Two parallel steel tubes, 28 mm in diameter and 606 mm apart between centres, run over a mower's engine as part of its branch guard. Please design the member that ties them together, level with both; it is used three times along their length.

People lean on the guard, so it must hold 800 N at mid-span. Two of the three also share a fuel tank of 6.4 kg when full. It rests on two flat bars that lie on top, 171 mm to either side of the middle.

It lives outdoors, above a hot and shaking engine. Yearly quantity is 900.

Treated as simply supported, 800 N at mid-span gives 800 x 606 / 4 = 121 Nm. A 25 x 2 mm tube has a section modulus of 770 mm³, so the stress is 157 MPa, which S235 holds. A 20 x 2 mm tube would reach 261 MPa and yield. The tank adds little.

Round tube also suits the joint. At 25 mm it is slightly thinner than the 28 mm side tubes, so each end can be coped to sit round them and be welded all the way about, which is what a shaking frame needs.

The piece is sawn 590 mm long, and both ends are then cut with a 28 mm cope in the same plane. There are no holes or brackets: the tank's flat bars are welded on top. All three are identical, so they can't be mixed up in the welding jig.

The model, in build123d:

```python
"""Cage crossbar."""

import math
from build123d import *

CAGE_D, CAGE_WALL, CAGE_HALF, CROSSBAR_D = 28, 2, 303, 25


def prism(sketch, plane, start, end, mode=Mode.ADD):
    extrude(plane.offset(start) * sketch, amount=end - start, dir=plane.z_dir, mode=mode)


def holes(places, d, plane=Plane.XY, start=-2000, end=2000, travel=0, angle=0):
    """Round holes, or slots with that travel."""
    with BuildSketch() as sketch:
        with Locations(*places):
            SlotCenterToCenter(travel, d, rotation=angle) if travel else Circle(d / 2)
    prism(sketch.sketch, plane, start, end, Mode.SUBTRACT)


def cope_gap(d, mate):
    """How far short of its mate's axis a coped tube is sawn."""
    return math.sqrt(mate ** 2 - (d - 2) ** 2) / 2


d = CROSSBAR_D
wall = CAGE_WALL
half = CAGE_HALF
mate = CAGE_D

with BuildPart() as tube:
    with BuildSketch(Plane.YZ):
        Circle(d / 2)
        Circle(d / 2 - wall, mode=Mode.SUBTRACT)
    extrude(amount=half - cope_gap(d, mate), both=True)
    holes([(-half, 0), (half, 0)], mate)

result = tube.part
```
